- Closes the top and both sides of a mains-powered laboratory pump; 2,000 a year.
- Datum: x = 0 mid-width, z = 0 the bench, +y rearward.
- It fits over a folded steel frame 222.5 mm wide. The floor's underside is at z 8, the back wall's outer face at y 236.8 and the top lips at z 170. The front wall stands at y 6 up to z 129, then slopes back at 45° to the lip at y 47.
- M4 nuts in the frame: x ±103, y 60 and 160, reached from below; x ±80, z 159, reached from behind.
- Sponge tape, 2.5 mm thick when free, lies on the front lip from y 49 to 55 and must be squeezed against spills.
- The frame's controls must stay reachable.
- It must be earthed through its fasteners, removable for service, and stand wiping with detergent.

Steel DC01, 1.2 mm thick, is laser cut, folded and powder coated, but left bare round the screws so that they earth it.

The section is a U turned over, 228 mm wide, with two 19 mm flanges returning under the floor. The cover therefore slides on from behind, and its four lower screws are out of sight. A rear flange, 20 mm high, folds down over the back wall and takes the other two screws; it is 220 mm wide, with a relief at each corner, so that it bends clear of the sides.

The top's inner face lies at z = 171.8. That leaves 1.8 mm over the lip and squeezes the 2.5 mm tape by more than a quarter. The top starts at y = 44, ahead of the lip, so drips fall on the slope. The sides follow the 45° strip and stand 2 to 4 mm proud of it, which leaves the controls open from the front.

CAD program (build123d, mm):

```python
"""Cover."""

from math import radians, tan
from build123d import *

CASE_W, CASE_D, CASE_TOP = 228, 238, 173
COVER_T = 1.2
BEND_R = 1.5
KNEE_Z, SLOPE, RETURN_W = 129, 45, 19
BACK_Y = CASE_D - COVER_T
REAR_FLANGE_W, REAR_FLANGE_H, REAR_SCREWS = 220, 20, [(-80, 159), (80, 159)]  # the cover holds the top of the back wall
FOOT_H = 8
COVER_SCREWS = [(x, y) for x in (-103, 103) for y in (60, 160)]  # from below; they also carry the floor's edge beside the drive
M4_CLEAR = 4.5
UP = (Align.CENTER, Align.CENTER, Align.MIN)
DOWN = (Align.CENTER, Align.CENTER, Align.MAX)
BACK = Plane.XZ.offset(-BACK_Y)


def folded(outside, thickness):
    """The section of a bent sheet, from the corners of its outer face."""
    with BuildSketch() as section:
        with BuildLine():
            FilletPolyline(*outside, radius=BEND_R + thickness)
            offset(amount=thickness, side=Side.LEFT)
        make_face()
    return section.sketch


COVER_Z = FOOT_H - COVER_T
COVER_RAKE = (CASE_TOP - KNEE_Z) / tan(radians(SLOPE))
COVER_SECTION = [(RETURN_W - CASE_W / 2, COVER_Z), (-CASE_W / 2, COVER_Z), (-CASE_W / 2, CASE_TOP),
                 (CASE_W / 2, CASE_TOP), (CASE_W / 2, COVER_Z), (CASE_W / 2 - RETURN_W, COVER_Z)][::-1]

with BuildPart() as cover:
    with BuildSketch(Plane.XZ):
        add(folded(COVER_SECTION, COVER_T))
    extrude(amount=-CASE_D)
    with BuildSketch(Plane.YZ):  # the sides follow the sloping strip up to the top bends
        top = CASE_TOP - BEND_R - COVER_T
        Polygon((0, KNEE_Z), (COVER_RAKE, top), (COVER_RAKE, CASE_TOP), (0, CASE_TOP), align=None)
    extrude(amount=CASE_W, both=True, mode=Mode.SUBTRACT)
    with Locations(*[(x, y, COVER_Z) for x, y in COVER_SCREWS]):
        Cylinder(M4_CLEAR / 2, COVER_T, align=UP, mode=Mode.SUBTRACT)
    with Locations((0, CASE_D, CASE_TOP)):  # the rear flange, with a relief at each corner
        Box(CASE_W, 4 * BEND_R, 2 * (BEND_R + COVER_T), mode=Mode.SUBTRACT)
    with BuildSketch(Plane.YZ):
        add(folded([(CASE_D, CASE_TOP - REAR_FLANGE_H), (CASE_D, CASE_TOP), (CASE_D - 2 * BEND_R, CASE_TOP)], COVER_T))
    extrude(amount=REAR_FLANGE_W / 2, both=True)
    with Locations(BACK), Locations(*REAR_SCREWS):
        Cylinder(M4_CLEAR / 2, COVER_T, align=DOWN, mode=Mode.SUBTRACT)

result = cover.part
```
